- Closes the back of a box-shaped housing round a vertical ram and ties its two side plates together. Datum: middle of the plate, seen from behind.
- Side plates: 12 thick, 297 high, centred at x ±57.5, M5 threads in their rear edges at heights -124, -64, 0, 64 and 124.
- The plate at x +57.5 must be held square by its inner face, at x 51.5, within 0.02 mm. The other is placed by its guide blocks and needs 0.3 mm of freedom each way.
- Base below, 166 wide: M5 screws from below at x ±30, one 6 mm pin at x 0.
- Six grease tubes, 6 mm thick, come out at x 46.5, heights -67.8, 36.2, 140.2, and at x -46.5, heights -140.2, -36.2, 67.8.
- Load: up to 1.3 kN sideways, opposed, at heights ±104.
- Yearly need: 300.

The sideways pair of forces acts in the plane of this wall, where a solid plate is stiffest. It is therefore a plain 166 x 297 x 12 plate, milled from 6061-T6.

Two grooves, 2 mm deep, locate the side plates. One has its inner flank exactly at 51.5 mm and 0.3 mm to spare outside, so its side plate is pushed against that flank and stands square. The other has 0.3 mm on both sides, to let the guide blocks decide. This avoids shims. The screws must not stop that second side plate sooner: a 5.5 mm hole would leave an M5 screw 0.25 mm each way, 0.05 mm short of the need. The five screw holes at x -57.5 are therefore 5.8 mm, which gives 0.4 mm. The same side plate is also screwed to the housing's front plate and to the base. Their designers are asked for 5.8 mm holes there too, since 5.5 mm ones would stop it just as soon.

Ten M5 screws are sunk 5.5 mm, which leaves 4.5 mm under their heads at the grooves. The grease tubes pass through 7.5 mm holes, so the blocks are greased with the housing closed. The lower edge has two M5 threads and a press hole for the pin, all drilled in a jig; the pin's hole is then reamed to 5.98 mm.

The model, in build123d:

```python
"""Rear plate."""

from collections import namedtuple
from build123d import *

def grid(xs, ys):
    return [(x, y) for y in ys for x in xs]


def both(value, about=0):
    return (about - value, about + value)


def row(count, pitch, about=0):
    return [about + pitch * (k - (count - 1) / 2) for k in range(count)]


Thread = namedtuple("Thread", "d pitch core clear head seat key")
M4 = Thread(4, 0.7, 3.3, 4.5, 7, 8, 3)
M5 = Thread(5, 0.8, 4.2, 5.5, 8.5, 9.5, 4)
RUN_OUT = 2.5  # pitches of core hole under a blind thread
PIN_ROOM = 2
DOWEL_PRESS = 5.98
EDGE = 0.5  # chamfer round the outlines of the milled plates
Guide = namedtuple("Guide", "width height waist screw hole seat sink top gap block_w block_l steel_l along across deep nipple")
Z_GUIDE = Guide(15, 15, 11, M4, 4.5, 7.5, 5.3, 28, 4.3, 34, 61.4, 39.4, 26, 26, 5, 5.5)
NIPPLE_HOLE = 7.5
HOUSING_W, HOUSING_H, WALL = 166, 297, 12
SIDE_X = 57.5  # middle of a side plate
WALL_ROWS = [-124, -64, 0, 64, 124]
WALL_SCREWS, WALL_SINK = grid(both(SIDE_X), WALL_ROWS), 5.5
FREE_CLEAR = 5.8  # M5 holes of the side plate at -x, which its guide blocks place: 0.4 each way
EDGE_THREAD = 13
REAR_FEET = both(30)
REAR_DOWELS = [0]
WALL_DOWEL_DEEP = 12
GROOVE_DEEP, GROOVE_ROOM = 2, 0.3  # the side plates stand in grooves of the front and rear plates
Z_BLOCK_ROWS = row(3, 104)
RAM_SEAT_X = 25


def tapped(thread, depth=None):
    """A tapped hole at the current locations: through, or blind with its core hole below."""
    Hole(thread.d / 2, depth)
    if depth:
        Hole(thread.core / 2, depth + RUN_OUT * thread.pitch)


def cap_seat(thread, sink):
    CounterBoreHole(thread.clear / 2, thread.seat / 2, sink)


def above(points, z):
    return [Pos(x, y, z) for x, y in points]


def facing(normal, points):
    return [Plane(p, z_dir=normal).location for p in points]


def clipped(x0, x1, y0, y1, corner):
    """A rectangle with chamfered corners, anticlockwise."""
    c = corner
    return [(x0 + c, y0), (x1 - c, y0), (x1, y0 + c), (x1, y1 - c), (x1 - c, y1), (x0 + c, y1), (x0, y1 - c), (x0, y0 + c)]


def centred(length, width, corner):
    return clipped(-length / 2, length / 2, -width / 2, width / 2, corner)


def profile(outline):
    """A face from corners (x, y) or (x, y, radius)."""
    with BuildSketch() as sketch:
        Polygon(*[p[:2] for p in outline], align=None)
        for x, y, radius in (p for p in outline if len(p) > 2):
            fillet(sketch.vertices().sort_by_distance((x, y, 0))[0], radius)
    return sketch.sketch


def plate(outline, thickness, window=None):
    """A plate on z = 0 with the edges of both faces chamfered."""
    with BuildPart() as blank:
        with BuildSketch():
            add(profile(outline))
            if window:
                add(profile(window), mode=Mode.SUBTRACT)
        extrude(amount=thickness)
        levels = blank.edges().group_by(Axis.Z)
        chamfer(levels[0] + levels[-1], EDGE)
    return blank.part


WALL_OUTLINE = centred(HOUSING_W, HOUSING_H, EDGE)
SIDE_INNER, SIDE_OUTER = both(WALL / 2, SIDE_X)
FRONT_GROOVES = [(-SIDE_OUTER - GROOVE_ROOM, -SIDE_INNER), (SIDE_INNER - GROOVE_ROOM, SIDE_OUTER + GROOVE_ROOM)]
REAR_GROOVES = [(-high, -low) for low, high in FRONT_GROOVES]
ELBOW_AT = (Z_GUIDE.block_l / 2 + Z_GUIDE.nipple, (Z_GUIDE.top + Z_GUIDE.height) / 2)
REAR_NIPPLES = [(s * (RAM_SEAT_X + ELBOW_AT[1]), z + s * ELBOW_AT[0]) for s in (1, -1) for z in Z_BLOCK_ROWS]


def wall_foot(places):
    """Points on the lower edge of a housing wall."""
    return [(x, -HOUSING_H / 2, WALL / 2) for x in places]


def grooved_wall(grooves):
    with BuildPart() as wall:
        add(plate(WALL_OUTLINE, WALL))
        for low, high in grooves:
            with Locations(((low + high) / 2, 0, 0)):
                Box(high - low, HOUSING_H, 2 * GROOVE_DEEP, mode=Mode.SUBTRACT)
    return wall.part


with BuildPart() as rear:
    add(grooved_wall(REAR_GROOVES))
    with Locations(*above(WALL_SCREWS, WALL)):
        cap_seat(M5, WALL_SINK)
    with Locations(*above(grid([-SIDE_X], WALL_ROWS), WALL)):
        Hole(FREE_CLEAR / 2)
    with Locations(*above(REAR_NIPPLES, WALL)):
        Hole(NIPPLE_HOLE / 2)
    with Locations(*facing((0, -1, 0), wall_foot(REAR_FEET))):
        tapped(M5, EDGE_THREAD)
    with Locations(*facing((0, -1, 0), wall_foot(REAR_DOWELS))):
        Hole(DOWEL_PRESS / 2, WALL_DOWEL_DEEP + PIN_ROOM)

result = rear.part
```
